A robot's encoders keep their count from an AA cell, which must be changed through a window in the housing and stay plugged in while the housing comes off. This part holds the cell's holder behind that window. It stands on two level rails, 12 mm wide, with centrelines at y ±39 mm; each has an M4 thread 5 mm from its end, which is open from above. Measured from the line through those threads, the holder's back lies 6.5 mm further from the window. Its two M3 screws are at y ±33, 83 mm above the rails, and its body is 57 × 17 × 13 mm. Holder and cell weigh under 50 g, so the only real load is a hand pulling the cell. The base stands still in a dry hall; 400 are needed a year.

The holder has to stand 83 mm above two rails that are 78 mm apart, with almost no load. One bent sheet does that: 1.5 mm DC01, laser cut, bent once and zinc plated. It is 90 mm wide, so its foot covers both rails to their outer edges and the upright needs no ribs.

The foot is 13 mm long and ends level with the rails. Its 4.5 mm holes lie 8 mm from the heel, which puts the upright's front face 6.5 mm behind the screws, where the holder's back belongs. The upright is 91.5 mm high and ends level with the holder's top. Two 3.4 mm holes take the holder's screws. The foot's screws lie outside the holder's body, so a driver reaches them from above with the holder already fitted.

The part in OpenSCAD (millimetres):

```openscad
// Cell bracket.

$fn = 96;

CLEAR_3 = 3.4;
CLEAR_4 = 4.5;
LARGE_PLATE_SLOTS = [36, 78];
PLATE_T = 15;
SHEET = 1.5;
BEND_R = 1.5;
PANEL_Z = 128;
RAIL_W = 12;
RAIL_H = 30;
RAIL_Y = LARGE_PLATE_SLOTS[1] / 2;
BRACKET_FOOT = 13;  // length of the foot, from the heel
BRACKET_SCREW = 8;  // place of its holes, from the heel
HOLDER = [57, 17, 13];
HOLDER_SCREWS = 66;

RAIL_TOP = PLATE_T + RAIL_H;
eps = 0.01;

function pair(x, y) = [[x, -y], [x, y]];

function arc(c, r, from, to, n = 24) =
    [for (i = [0:n]) let (a = from + (to - from) * i / n) c + r * [cos(a), sin(a)]];

module holes(points, d, z0, z1) {
    for (p = points)
        translate([p[0], p[1], min(z0, z1) - eps])
            cylinder(d = d, h = abs(z1 - z0) + 2 * eps);
}

// A right-angled bend in sheet: its heel at the origin, one leg along +x, the other along +y.
module angle_section(leg, upright) {
    r = BEND_R + SHEET;
    polygon(concat(
        [[leg, 0], [leg, SHEET]],
        arc([r, r], BEND_R, 270, 180),
        [[SHEET, upright], [0, upright]],
        arc([r, r], r, 180, 270)
    ));
}

// An angle across both rails, with holes in its upright. x = 0 at its heel, z = 0 on the rails;
// top and points give heights from under the plate that carries the rails, 45 lower.
module rail_bracket(top, points, d) {
    difference() {
        rotate([90, 0, 0])
            linear_extrude(2 * RAIL_Y + RAIL_W, center = true)
                angle_section(BRACKET_FOOT, top - RAIL_TOP);
        holes(pair(BRACKET_SCREW, RAIL_Y), CLEAR_4, 0, SHEET);
        for (p = points)
            translate([-eps, p[0], p[1] - RAIL_TOP])
                rotate([90, 0, 90])
                    cylinder(d = d, h = SHEET + 2 * eps);
    }
}

// Holds the cell behind the wall's window, so that panel and wall come off with the cell plugged in
module cell_bracket() {
    rail_bracket(
        PANEL_Z + HOLDER[1] / 2,
        [for (y = [-HOLDER_SCREWS / 2, HOLDER_SCREWS / 2]) [y, PANEL_Z]],
        CLEAR_3
    );
}

cell_bracket();
```
